Please design the toothed piece that raises a small carriage in a drawing toy, some thousands of times a year, by a motor's pinion. 100,000 pieces a year.

Datum is the pinion's axis; x points toward your piece, z up. The pinion is nylon, module 0.6, 18 teeth, 20°, with its teeth 6.5 wide between a flange and a free end. The carriage's deck has its top at z 12.4 and an opening from x 5.0 to 10.3, 6.2 wide, its middle 3 from that free end. The edge at x 5.0 is accurate and may serve as a stop. Bosses for 2.2 mm screws lie under the deck at x -7 and 14. The carriage travels from 0.8 below this position to 7 above it, and a fixed cover lies at z -13. The motor can push with 8.3 N when it stalls. Assembly is from above, with no adjusting.

No adjusting means that the deck has to set the mesh. The rack drops through the opening and is pushed against the edge at x 5.0 with the plain face above its teeth, which is in line with their tips. That stands it 0.2 mm further out than theory, so scatter in the mouldings can't jam the teeth.

Acetal runs well on nylon, and moulding gives teeth and flange in one shot. It is 6 mm wide. At 8.3 N a tooth sees about 8.3 / (6 x 0.6 x 0.4) = 6 MPa, which is little. Nine gaps from 9.4 below the datum to 5.7 above cover the contact, which wanders from 7 below to 0.8 above. Behind the teeth 2.4 mm of solid back remains.

The lower end is at z -11, so 1.2 mm stays free above the cover at the lowest point. On top, a flange 2 mm thick rests on the deck and reaches both screws through 2.4 mm holes.

CAD program (CadQuery, mm):

```python
"""Rack. Heights are over the table: the pinion's axis, the brief's datum, lies at x 0, z 31. y 0 is the middle of the rack's width."""

import math
import cadquery as cq

SILL_Z = 43.4
DRAFT = 0.6
MOTOR_SHAFT_L = 10
MODULE, PINION_TEETH, GEAR_W, BACKLASH = 0.6, 18, 6, 0.08
PITCH_R = MODULE * PINION_TEETH / 2
LIFT_Y, LIFT_Z = -20, 31  # the lift motor's face and shaft
GEAR_Y = LIFT_Y + MOTOR_SHAFT_L - GEAR_W / 2
RACK_END, RACK_BACK, RACK_FLANGE_T, RACK_SCREWS = 20, 8.8, 2, [(-7, GEAR_Y), (14, GEAR_Y)]
MESH_ROOM = 0.2  # the rack stands this far out, for the mouldings' scatter; the carriage's weight takes up the backlash
RACK_TIP = PITCH_R + MESH_ROOM - MODULE
BOARD_HOLE = 2.4


def pegs(places, d, start, end, draft=DRAFT):
    """Round bosses or holes along z: d across at start, and wider by the draft toward end."""
    far = d / 2 + abs(end - start) * math.tan(math.radians(draft))
    peg = cq.Solid.makeCone(d / 2, far, end - start)
    return cq.Workplane("XY", origin=(0, 0, start)).pushPoints(places).eachpoint(peg, combine=False)


def rack_holes(top=SILL_Z + RACK_FLANGE_T):
    return pegs([(x, 0) for x, _ in RACK_SCREWS], BOARD_HOLE, SILL_Z, top)


pitch, flank, top = math.pi * MODULE, math.tan(math.radians(20)), SILL_Z + RACK_FLANGE_T
tip, root, gap = RACK_TIP, RACK_TIP + 2.25 * MODULE, (math.pi * MODULE + BACKLASH) / 4
left, right = RACK_SCREWS[0][0] - 3.2, RACK_SCREWS[1][0] + 3.2

rack = (
    cq.Workplane("XZ")
    .polyline([(tip, RACK_END), (RACK_BACK, RACK_END), (RACK_BACK, SILL_Z), (right, SILL_Z), (right, top), (left, top), (left, SILL_Z), (tip, SILL_Z)])
    .close()
    .extrude(GEAR_W / 2, both=True)
    .edges("|Y")
    .edges("<Z or >Z")
    .fillet(0.5)
)

wide, narrow = gap + (MODULE + 0.1) * flank, gap - 1.25 * MODULE * flank
tooth_gap = (
    cq.Workplane("XZ")
    .polyline([(tip - 0.1, -wide), (root, -narrow), (root, narrow), (tip - 0.1, wide)])
    .close()
    .extrude(GEAR_W, both=True)
)
for k in range(-5, 4):
    rack = rack.cut(tooth_gap.translate((0, 0, LIFT_Z + k * pitch)))

for hole in rack_holes().vals():
    rack = rack.cut(cq.Workplane(obj=hole))

result = rack
```
